A warehouse robot's front frame needs one part that carries both front swivel casters and ends the frame's tilt; 1,000 are needed a year. From the midpoint between the swivel axes (x forward, y sideways), the axes lie at y ±182, and each caster's flange has four M8 threads at 39.6 mm from its axis, on the x and y directions. Each caster hangs in a ring-shaped aluminium tower whose top is level with the flange, with M8 threads 51 mm to each side in x and y, except at the inner rear corner. Each caster pushes up with as much as 2.9 kN. Two fixed upright posts, 14 mm thick, pass through at x 35, y ±50, with rubber rings 32 mm across above and below as end stops, while the frame tilts 5 degrees up and 6.5 down about an axis 202 mm behind and 1 mm below the flanges' tops. Folding lift arms need the space behind x −20 within y ±110, and behind x −35 within y ±160.

Both casters and both stops lie in one plane, so a single flat plate does the job: S355, 10 mm thick, laser-cut and zinc plated, with no bends and no threads. It measures 124 × 488 mm.

The rear edge is scooped out to x 8 between the casters, with 45 degree flanks, which leaves the lift arms their room and a strip 54 mm wide across the middle. All fourteen screw holes are 9 mm for M8.

With one tower corner missing, two screws on a diagonal carry a centred caster load: 1.45 kN × 72 mm = 104 N m. The section there is about 113 × 10 mm, so the stress is 55 MPa.

The posts pass through slots of 23 × 17 mm. As the frame tilts, the posts wander up to 2 mm forward in the plate, so the slots are centred 1.5 mm ahead of them. The rubber rings still overlap the slots' edges all round.

The model, in FreeCAD:

```python
"""Caster beam."""

import FreeCAD as App
import Part
from FreeCAD import Vector
from math import cos, radians, sin, sqrt

CASTER_X = 310
FRONT_CASTER_Y = 182
CASTER_PITCH = 56
CASTER_TURN = {1: 45, -1: 0}
TOWER_PITCH = 102
CASTER_PLATE = 120
CASTER_PLATE_T = 10
LIMIT_X = 345
LIMIT_Y = 50
LIMIT_SLOT = (23, 17)
CLEARANCE = {3: 3.4, 4: 4.5, 5: 5.5, 6: 6.6, 8: 9}
Z = Vector(0, 0, 1)
SIDES = (1, -1)


def grid(dx, dy, x=0, y=0):
    return [(x + i * dx / 2, y + j * dy / 2) for i in (SIDES if dx else (0,)) for j in (SIDES if dy else (0,))]


def polar(r, angle):
    return r * cos(radians(angle)), r * sin(radians(angle))


def circle_of(pcd, count, start=0):
    return [polar(pcd / 2, start + 360 * k / count) for k in range(count)]


def other_side(corners):
    return [(x, -y) for x, y in corners[::-1]]


def both_sides(half):
    return half + other_side(half)


def round_upright_edges(solid, r, x_min):
    """Rounds the edges along Z that lie beyond x_min."""
    edges = [e for e in solid.Edges if e.BoundBox.ZLength > 1 and e.CenterOfMass.x > x_min]
    return solid.makeFillet(r, edges)


def slot(w, h, depth, x, y):
    """A slot along X with full round ends, extruded up from z = 0."""
    r = h / 2
    c = w / 2 - r
    a, b = Vector(x - c, y - r, 0), Vector(x + c, y - r, 0)
    d, e = Vector(x + c, y + r, 0), Vector(x - c, y + r, 0)
    outline = Part.Wire([
        Part.LineSegment(a, b).toShape(),
        Part.Arc(b, Vector(x + w / 2, y, 0), d).toShape(),
        Part.LineSegment(d, e).toShape(),
        Part.Arc(e, Vector(x - w / 2, y, 0), a).toShape(),
    ])
    return Part.Face(outline).extrude(Z * depth)


def tower_screws(x, y):
    """Four round a rear tower (x < 0); a front one has three, which leaves room for the lift arms."""
    return [at for at in grid(TOWER_PITCH, TOWER_PITCH, x, y) if x < 0 or at[0] > x or abs(at[1]) > abs(y)]


def caster_screws(x, y):
    return [(x + u, y + v) for u, v in circle_of(CASTER_PITCH * sqrt(2), 4, 45 + CASTER_TURN[1 if x > 0 else -1])]


def caster_plate_holes(x, y):
    return [
        Part.makeCylinder(CLEARANCE[8] / 2, CASTER_PLATE_T, Vector(u - x, v, 0))
        for u, v in tower_screws(x, y) + caster_screws(x, y)
    ]


def make_caster_beam():
    w = CASTER_PLATE + 4
    h = CASTER_PLATE + 4 + 2 * FRONT_CASTER_Y
    beam = Part.makeBox(w, h, CASTER_PLATE_T, Vector(-w / 2, -h / 2, 0))
    beam = round_upright_edges(beam, 11, -w)

    corners = both_sides([(-CASTER_PLATE, 188), (-CASTER_PLATE / 2 - 2, 188), (8, 118)])
    outline = Part.makePolygon([Vector(x, y, 0) for x, y in corners + corners[:1]])
    recess = Part.Face(outline).extrude(Z * CASTER_PLATE_T)
    tools = [round_upright_edges(recess, 20, 0)]

    for s in SIDES:
        tools += caster_plate_holes(CASTER_X, s * FRONT_CASTER_Y)
        tools.append(slot(*LIMIT_SLOT, CASTER_PLATE_T, LIMIT_X - CASTER_X + 1.5, s * LIMIT_Y))
    return beam.cut(tools).removeSplitter()


result = make_caster_beam()
Part.show(result)
```
